On a drone's landing gear, a level cross brace ties each pair of legs together, and this fitting joins one end of the brace to a leg. The leg, a 16 mm laminate tube leaning 20° from upright, runs through; the 14 mm brace meets it from the inner side. From the crossing of their axes, the brace begins at 14 mm. Both tubes have 3 mm cross holes for 3 x 22 mm spring pins, square to both axes, at the crossing in the leg and at 25 mm in the brace. A 3 g landing pulls the brace with about 120 N. It is used outdoors, and the tubes must not rattle. With four per aircraft, the shop makes 400 a year.

Two tubes meet at a skew angle, and both must be pinned and gripped. At 400 a year I sinter the fitting in PA12, which gives leaning bores, webs and nut pockets in one step.

The pins carry the load and fix the brace's place. In the leg, the tee bears on the pin over 22 - 16.2 = 5.8 mm, so 120 N gives 120 / (5.8 x 3) = 7 MPa, well within the nylon's strength.

Sintered bores aren't exact, so they are 0.2 mm wider than the tubes. A 1.5 mm slit runs through the branch and into one side of the leg's bore. Four M3 bolts across it take up that play, and hexagon pockets on either side hold the nuts.

The leg's bore is 48 mm long, three diameters, and the branch grips the brace over 28 mm. Both have 0.7 mm lead-ins. Walls are 2.2 to 2.4 mm, with 5 mm webs in the corners.

CAD program (CadQuery, mm):

```python
"""Brace tee."""

from math import cos, radians, sin, tan
import cadquery as cq

CLEAR = {2: 2.4, 2.5: 2.9, 3: 3.4}
SPLAY = 20
LEG_D = 16
BRACE_D = 14
TEE_WALL, TEE_L, TEE_REACH, TEE_BOLT, TEE_EAR, TEE_SEAT, TEE_SLIT = 2.5, 48, 42, 35, 13, 9, 1.5
TEE_PLAY, TEE_LEAD, NUT_POCKET = 0.2, 0.7, 5.7
TEE_PIN_D = 3
TEE_PIN_L = 22
TEE_PIN_Z = 25
BRACE_START = 14
BRACE_TEE = (LEG_D, BRACE_D, -SPLAY)


def rounds(plane, points, d, length):
    """Holes or bosses, from a plane along its normal."""
    return plane.pushPoints(points).circle(d / 2).extrude(length)


def both(half):
    return (-half, half)


ORIGIN = [(0, 0)]
TEE_PINS = [(0, 0), (0, TEE_PIN_Z)]


def tee_bolts(run_d, branch_d, lean):
    """One pair at the branch's mouth, and one close over the run."""
    over = (run_d / 2 + TEE_WALL + 4) / cos(radians(lean))
    return [(x, z) for x in both(branch_d / 2 + 3.5) for z in (TEE_BOLT, over - x * tan(radians(lean)))]


def tee(run_d, branch_d, lean, seat):
    """A slit tee: its branch stands along Z, and its run leans from X. Four bolts across the slit close both bores; either side's pockets hold the nuts."""
    along = (cos(radians(lean)), 0, -sin(radians(lean)))
    run = cq.Workplane(cq.Plane((0, 0, 0), (0, 1, 0), along))
    across = cq.Workplane("XZ")
    bolts = tee_bolts(run_d, branch_d, lean)

    piece = rounds(run.workplane(offset=-TEE_L / 2), ORIGIN, run_d + 2 * TEE_WALL, TEE_L)
    piece = piece.edges("%CIRCLE").chamfer(1)
    piece = piece.union(rounds(cq.Workplane("XY"), ORIGIN, branch_d + 2 * TEE_WALL - 0.4, TEE_REACH))
    piece = piece.union(
        cq.Workplane("XZ").center(0, TEE_BOLT).slot2D(branch_d + 7 + 9, 9).extrude(TEE_EAR / 2, both=True)
    )
    piece = piece.union(cq.Workplane("XZ").pushPoints(bolts[1::2]).circle(4.5).extrude(TEE_EAR / 2, both=True))
    webs = (
        cq.Workplane("XZ")
        .polyline([(-18, 0), (18, 0), (branch_d / 2 + 2, 27), (-branch_d / 2 - 2, 27)])
        .close()
        .extrude(2.5, both=True)
    )
    piece = piece.union(webs)
    piece = piece.union(rounds(across.workplane(offset=-TEE_PIN_L / 2), TEE_PINS, 7, TEE_PIN_L))

    for mouth, d, depth in (
        (run.workplane(offset=TEE_L / 2), run_d, TEE_L),
        (run.workplane(offset=TEE_L / 2, invert=True), run_d, TEE_L),
        (cq.Workplane("XY").workplane(offset=TEE_REACH), branch_d, TEE_REACH - seat),
    ):
        piece = piece.copyWorkplane(mouth).cskHole(d + TEE_PLAY, d + TEE_PLAY + 2 * TEE_LEAD, 90, depth)

    slit = (
        cq.Workplane(cq.Plane((0, 0, 0), along, (0, -1, 0)))
        .rect(2 * TEE_L, 2 * TEE_REACH, centered=(True, False))
        .extrude(TEE_SLIT / 2, both=True)
    )
    piece = piece.cut(slit)
    piece = piece.cut(rounds(across.workplane(offset=-TEE_EAR), bolts, CLEAR[3], 2 * TEE_EAR))
    piece = piece.cut(rounds(across.workplane(offset=-TEE_PIN_L), TEE_PINS, TEE_PIN_D + TEE_PLAY, 2 * TEE_PIN_L))
    for side in (1, -1):
        pockets = (
            cq.Workplane("XZ")
            .workplane(offset=side * TEE_SEAT / 2)
            .pushPoints(bolts)
            .polygon(6, NUT_POCKET / cos(radians(30)))
            .extrude(side * TEE_EAR)
        )
        piece = piece.cut(pockets)
    return piece


result = tee(*BRACE_TEE, BRACE_START)
```
